Each omni wheel of our trainer has small free-turning rollers round its rim. A roller is a soft tread moulded onto a hard core; design the core.

- It turns on a fixed steel pin of 3 mm, without lubrication.
- It sits between two plastic spokes whose faces are 19.8 mm apart. Only the core may rub on them.
- The tread is an elastomer barrel, 18.8 mm long and 19.5 mm across at its middle. It must not creep along the core.
- When a student holds the wheel at stall, 128 N acts along the pin on one roller.

With 36 in every robot, we need 36,000 a year. Classroom dust, 10 to 35 °C.

Thirty-six thousand a year of a small plain sleeve is work for injection moulding. PA6 runs dry on steel, so no separate bush is needed.

The core is 19.4 mm long: 0.2 mm clear of each spoke, and 0.3 mm beyond the tread at each end, so the soft tread never drags.

Outside it swells from 9 mm at the ends to 10 mm at the middle. That one shape does two jobs. It releases from a mould parted at the middle, and it keeps the tread from working right off either end. It doesn't stop creep alone: a slide of 0.3 mm, which brings the tread level with the core's end, stretches the tread's bore by only 0.03 mm. So the tread must be of a TPU grade that bonds to PA6 in the mould. The bond then carries 128 N / 560 mm² = 0.23 MPa on average, which is little for it.

The bore is 3.2 mm at the middle and 3.4 mm at the mouths, which is draft for two core pins that meet there. It leaves 0.2 mm of play on the pin at its tightest, so dust doesn't jam it.

Spread over the whole end face, the stall load would be 128 N / 54 mm² = 2.4 MPa. But it acts at the tread's surface, 9.75 mm off the pin's axis, so the core tips by up to 1.2° in its play and bears on one edge of that face. Damp PA6 yields at about 40 MPa, so the edge beds in until it bears on some 128 N / 40 MPa = 3.2 mm². That takes less than 0.1 mm of depth, and the tread stands 0.3 mm back, so the core still carries the load.

The model, in CadQuery:

```python
"""Roller core."""

import cadquery as cq

CORE_LENGTH, CORE_D, CORE_END_D, CORE_BORE, CORE_MOUTH = 19.4, 10, 9, 3.2, 3.4


def core_profile(bore, mouth):
    return [(bore / 2, 0), (mouth / 2, -CORE_LENGTH / 2), (CORE_END_D / 2, -CORE_LENGTH / 2), (CORE_D / 2, 0), (CORE_END_D / 2, CORE_LENGTH / 2), (mouth / 2, CORE_LENGTH / 2)]


result = (
    cq.Workplane("XZ")
    .polyline(core_profile(CORE_BORE, CORE_MOUTH))
    .close()
    .revolve(360, (0, 0, 0), (0, 1, 0))
)
```
